This is the upper half of a drone's camera housing. z = 0 is the seam with the lower half, x points forward, and the origin is the middle of the housing. At the seam the lower half measures 40 x 26 mm with 4 mm corners and a 1 mm wall.

The housing hangs under a battery cage whose flat bottom is at z = 5.5, by two 1.7 x 6 screws driven from below at x = 0, y = ±15.4. Two more 1.7 x 6 screws come up through the lower half and the circuit board at x = 5, y = ±7.2. Their heads seat at z = -3.5, and the board's top is at z = -1.7.

The lens holder is 8 mm square and fills x = 12 to 16.5, centred on z = 0, with a 7 mm barrel pointing forward. It is glued into a cradle of the lower half, which leaves it 0.05 mm of play on each side. It must not rattle. Three 0.6 mm leads leave on the right at x = -7, and a memory card on the left at x = -10. 100,000 a year.

The cage's screws lie outside the housing's walls, so the lid grows a lug on each side. Each lug is open below for a 4 mm driver and closed at the top by 1.2 mm of plastic, against which the screw head seats. The lid alone carries the camera, and the lower half can come off while the lid stays on the craft.

Two bosses reach down to the board and clamp it when the housing screws are driven. Two low ribs press on the lens holder with 0.04 mm of crush as drawn. The scatter of the mouldings can use that up, so it is the glue in the cradle that stops any rattle. Four tongues reach 1 mm past the seam and locate inside the lower half. None stands where the card comes out. Above the seam each tongue is joined to the lid's wall. Standing free, it would leave a slit 0.16 mm wide at the seam and closing to nothing 2.5 mm up, and the steel that forms it would be a feather edge and soon break. The filling stops at the seam, so that the tongues still enter the lower half.

The leads leave through a notch 0.5 mm high, which pinches them as strain relief. The lid is moulded in ABS with 1 mm walls. They lean 3 degrees, so that steel can close on steel at the openings and no slide is needed.

CAD program (build123d, mm):

```python
"""Camera lid."""

import math
from build123d import *

DRAFT, FINE_DRAFT = 1, 0.7
SHUT_DRAFT = 3  # where the halves of a mould shut on each other
WALL = 1
LEAD_IN = 0.3
LENS_CRUSH = 0.04
PLAY, SLIP = 0.1, 0.2  # clearance of mouldings: on one side; on a diameter
BODY_SCREW = dict(d=1.7, length=6, head=3.2, high=1.4, pilot=1.35, clear=2.1)
BOSS_D = 3.8
DRIVER_D = 4  # room for a PH0 blade
EAR_T = 1.2
COLUMN_Y = 15.4
CAMERA_L, CAMERA_W, CAMERA_H, CAMERA_CORNER, CAMERA_EDGE, CAMERA_WALL = 40, 26, 11, 4, 1.6, 1
CAMERA_SCREWS = [(5, 7.2), (5, -7.2)]
CAMERA_LUG_D = 5.9
MODULE_T = 0.8
MODULE_Z = -2.5
LENS_D = 7
HOLDER_W = 8
HOLDER_L = 4.5
HOLDER_X = 12
CRADLE_T = 1
RUNNER_Y = 2.5
CAMERA_LEAD_X, CAMERA_NOTCH = -7, (3, 0.5)  # the notch pinches the three leads
UP = (Align.CENTER, Align.CENTER, Align.MIN)


def lean(height, angle=DRAFT):
    return abs(height) * math.tan(math.radians(angle))


def turned(*profile):
    """A solid of revolution about Z through (r, z) points."""
    with BuildPart() as body:
        with BuildSketch(Plane.XZ):
            Polygon(*profile, align=None)
        revolve(axis=Axis.Z)
    return body.part


def peg(d, z0, z1, draft=DRAFT, tip=0):
    """A round boss or pin, d across at z0, that narrows toward z1 and ends in a chamfer of tip."""
    r, way = d / 2 - lean(z1 - z0, draft), math.copysign(1, z1 - z0)
    end = [(r, z1 - way * tip), (r - tip, z1)] if tip else [(r, z1)]
    return turned((0, z0), (d / 2, z0), *end, (0, z1))


def bore(d, z0, z1, draft=0, mouth=LEAD_IN):
    """The room of a hole that is entered at z0, with its lead-in."""
    way = math.copysign(1, z1 - z0)
    return turned((0, z0), (d / 2 + mouth, z0), (d / 2, z0 + way * mouth), (d / 2 - lean(z1 - z0, draft), z1), (0, z1))


def pilot(screw, z0, z1):
    """The cored hole for a thread-forming screw, at its size half way down."""
    return bore(screw["pilot"] + lean(z1 - z0, FINE_DRAFT), z0, z1, FINE_DRAFT)


def drafted(plan, z0, z1, draft=DRAFT):
    """A sketch drawn from z0 to z1, narrowing on the way."""
    with BuildPart() as body:
        extrude(plan, amount=abs(z1 - z0), taper=draft)
        if z1 < z0:
            mirror(about=Plane.XY, mode=Mode.REPLACE)
    return body.part.moved(Pos(0, 0, z0))


def oblong(x0, x1, width, corner=0):
    with BuildSketch() as plan:
        with Locations(((x0 + x1) / 2, 0)):
            Rectangle(x1 - x0, width)
        if corner:
            fillet(plan.vertices(), corner)
    return plan.sketch


COLUMNS = [(0, COLUMN_Y), (0, -COLUMN_Y)]


def camera_half(side, inset=0):
    with BuildPart() as half:
        plan = oblong(inset - CAMERA_L / 2, CAMERA_L / 2 - inset, CAMERA_W - 2 * inset, CAMERA_CORNER - inset)
        add(drafted(plan, 0, side * (CAMERA_H / 2 - inset), SHUT_DRAFT))  # the core shuts off the openings in these walls
        fillet(half.faces().sort_by(Axis.Z)[-(side > 0)].edges(), CAMERA_EDGE - inset)
    return half.part


def lens_seat():
    with BuildPart() as room:
        with BuildSketch(Plane.YZ.offset(HOLDER_X + HOLDER_L)):
            Circle((LENS_D + SLIP) / 2)
        extrude(amount=CAMERA_L / 2)
    return room.part


def camera_shell(side):
    with BuildPart() as shell:
        add(camera_half(side))
        add(camera_half(side, CAMERA_WALL), mode=Mode.SUBTRACT)
        add(lens_seat(), mode=Mode.SUBTRACT)
    return shell.part


def lens_runners(side, crush=0):
    """Two low ribs inside a shell, which bear on the lens holder; crush is how far they reach into it."""
    with BuildPart() as runners:
        with Locations((0, RUNNER_Y), (0, -RUNNER_Y)):
            add(drafted(oblong(HOLDER_X - PLAY, HOLDER_X + HOLDER_L + PLAY, CRADLE_T), side * (CAMERA_H / 2 - CAMERA_WALL), side * (HOLDER_W / 2 - crush), 0))
    return runners.part


top, seat = CAMERA_H / 2, MODULE_Z + MODULE_T
with BuildPart() as lid:
    add(camera_shell(1))
    with Locations(*COLUMNS):
        add(peg(CAMERA_LUG_D, 0, top))
        add(peg(DRIVER_D + 2 * lean(top), 0, top - EAR_T), mode=Mode.SUBTRACT)
        add(peg(BODY_SCREW["clear"], top - EAR_T, top, 0), mode=Mode.SUBTRACT)
    with Locations(*CAMERA_SCREWS):
        add(peg(BOSS_D, top - CAMERA_WALL, seat, FINE_DRAFT))
        add(pilot(BODY_SCREW, seat, top - CAMERA_WALL), mode=Mode.SUBTRACT)
    with Locations((CAMERA_LEAD_X, -CAMERA_W / 2, 0)):
        Box(CAMERA_NOTCH[0], 4 * CAMERA_WALL, CAMERA_NOTCH[1], align=UP, mode=Mode.SUBTRACT)
    side, end = (size / 2 - 1.5 * CAMERA_WALL - PLAY for size in (CAMERA_W, CAMERA_L))
    for out, foot in ((0, -WALL), (2 * PLAY, 0)):  # tongues that locate inside the lower half, and what joins them to the wall down to the seam
        with Locations(*((x * CAMERA_L / 3, y * (side + out)) for x, y in ((1, 1), (1, -1), (-1, -1))), Pos(-end - out, CAMERA_W / 4) * Rot(0, 0, 90)):
            add(drafted(oblong(-WALL, WALL, CAMERA_WALL), top - CAMERA_WALL / 2 - PLAY, foot, FINE_DRAFT))
    add(lens_runners(1, LENS_CRUSH))

result = lid.part
```
